Each wheel of the sprayer hangs on a steering knuckle. I need its central plate, the one that the wheel drive bolts to: 200 a year.

Datum: the wheel's axis, on the drive's mounting face. The drive has a 160 mm spigot, 25.4 mm long, and eight M16 screws on a 196 mm circle, the first 22.5° above horizontal. The screws go in from behind. Two level eye plates, 200 mm wide, carry the kingpin bushes; their facing sides lie 127.8 mm above and 107.8 mm below the axis, and your plate stands between them. They end 8 mm behind the mounting face. Steering arm and cylinder lugs grip its two upright edges and will be cut to suit.

The wheel carries 22 kN at 220 mm outboard of the face. Peak drive torque is 5 kN·m. The finished knuckle is small enough for our boring machine.

Wheel load bends this plate with 22 kN x 0.22 m = 4.8 kN·m, and the drive twists it with 5 kN·m. I use 25.4 mm S355, which also matches the spigot's length. Each of eight screws then takes 5,000 / (8 x 0.098) = 6.4 kN of the torque.

The height of 235.6 mm is the gap between the eye plates, so both long edges are welded to them. I make it 300 mm wide: 50 mm beyond the eyes on each side, which keeps the steering lugs' welds clear of the screw holes.

The tight place is below, where only 8.5 mm remains under the lowest 17.5 mm holes. The weld to the lower eye plate backs it there. Behind the plate, the lowest two screws' 24 mm heads come within 5.3 mm of that eye plate, and a usual 8 mm fillet would keep them from seating. So the rear fillet is left out for 40 mm at each of these two screws; the weld on the drive's side runs through.

Plasma cuts the outline and a pilot hole 5 mm small. The 160 mm bore is finished after welding, and the mounting face is skimmed in the same setting, so that heat doesn't pull the drive out of line with the kingpins: the bore only centres the drive, and the face sets its direction.

The part in CadQuery (millimetres):

```python
"""Knuckle plate. Drawn from the wheel's axis, y up, with the drive's mounting face at z = 25.4; takes the wheel drive's pilot and its eight screws."""

import cadquery as cq

SHEET = 3.04
INCH = 25.4
BLOCK = 31.75
CLEAR = {4: 4.5, 5: 5.5, 6: 6.6, 8: 9, 10: 11, 12: 13.5, 14: 15.5, 16: 17.5, 20: 22}  # clearance holes
AXLE_Z = 620
DRIVE_PILOT = 160
DRIVE_CIRCLE = 196
YOKE_Z = 630
YOKE_GAP = 316
BUSH_LIP = 5
END_PLAY = 0.4
EAR_OUT = YOKE_GAP / 2 - SHEET - END_PLAY - BUSH_LIP
EAR_IN = EAR_OUT - BLOCK
KNUCKLE_W = 300

result = (
    cq.Workplane("XY")
    .center(0, YOKE_Z - AXLE_Z)
    .rect(KNUCKLE_W, 2 * EAR_IN)
    .extrude(INCH)
    .edges("|Z")
    .fillet(10)
    .faces(">Z")
    .workplane(origin=(0, 0, 0))
    .hole(DRIVE_PILOT)
    .polarArray(DRIVE_CIRCLE / 2, 22.5, 360, 8)
    .hole(CLEAR[16])
)
```
